The fixed gear pin in our steering servo is 1.97 mm across, and each end needs a firm seat in a glass-filled plastic case. One design should serve both ends, so that makes 40,000 a year.

Each seat is in a round boss 5.6 mm across, with room for a recess 1.1 mm deep. Measured from the recess floor, a steel gear's end turns just above 1.2, greased, at up to 2,970 rpm, and it must not touch the plastic boss. At one end the gear runs on a thicker part of the pin, so its bore is 3 mm, with 0.1 mm chamfers. The pin pushes sideways with up to 120 N at the worse end. It is slid in by hand at assembly and should have next to no play.

Bare plastic would see 120 N on 1.97 x 1.1 mm, about 55 MPa, and the pin would slowly work loose. A bush 3.5 mm across lowers that to 31 MPa and still leaves 1.05 mm of wall in the boss.

Brass C360 suits it: it turns fast from bar and runs well against a steel gear's end. The outside is knurled so that it bites when pressed into the plastic. The bore is reamed in a jig to 1.975 mm, 0.005 over the pin.

At 1.2 mm long it stands 0.1 mm proud of the boss, so the gear runs on brass and never on the plastic. The gear with the 3 mm bore has little to run on: its face starts at 3.2 mm and the bush's ends at 3.3, a ring 0.05 mm wide, so the bush's outer chamfer must not come out larger than drawn. The outer edges have 0.1 mm chamfers for pressing in. The bore is chamfered only at the running face, where the pin enters.

CAD program (build123d, mm):

```python
"""Bush."""

from build123d import *

PIN_D = 2
PIN_PLAY = 0.03
GEAR_PIN_D = PIN_D - PIN_PLAY  # the fixed gear pin
BUSH_D = 3.5
BUSH_L = 1.2
BUSH_BORE = GEAR_PIN_D + 0.005  # locates the gear pin
EDGE_BREAK = 0.1


def edges_at(part, z):
    return part.edges().filter_by(Plane.XY).filter_by_position(Axis.Z, z - 1e-3, z + 1e-3)


UP = (Align.CENTER, Align.CENTER, Align.MIN)

# Its upper face takes the gears' thrust. The outside is knurled, and drawn plain
with BuildPart() as bush:
    Cylinder(BUSH_D / 2, BUSH_L, align=UP)
    chamfer(bush.edges().filter_by(GeomType.CIRCLE), EDGE_BREAK)
    Hole(BUSH_BORE / 2)
    chamfer(edges_at(bush, BUSH_L).sort_by(SortBy.RADIUS)[0], EDGE_BREAK)

result = bush.part
```
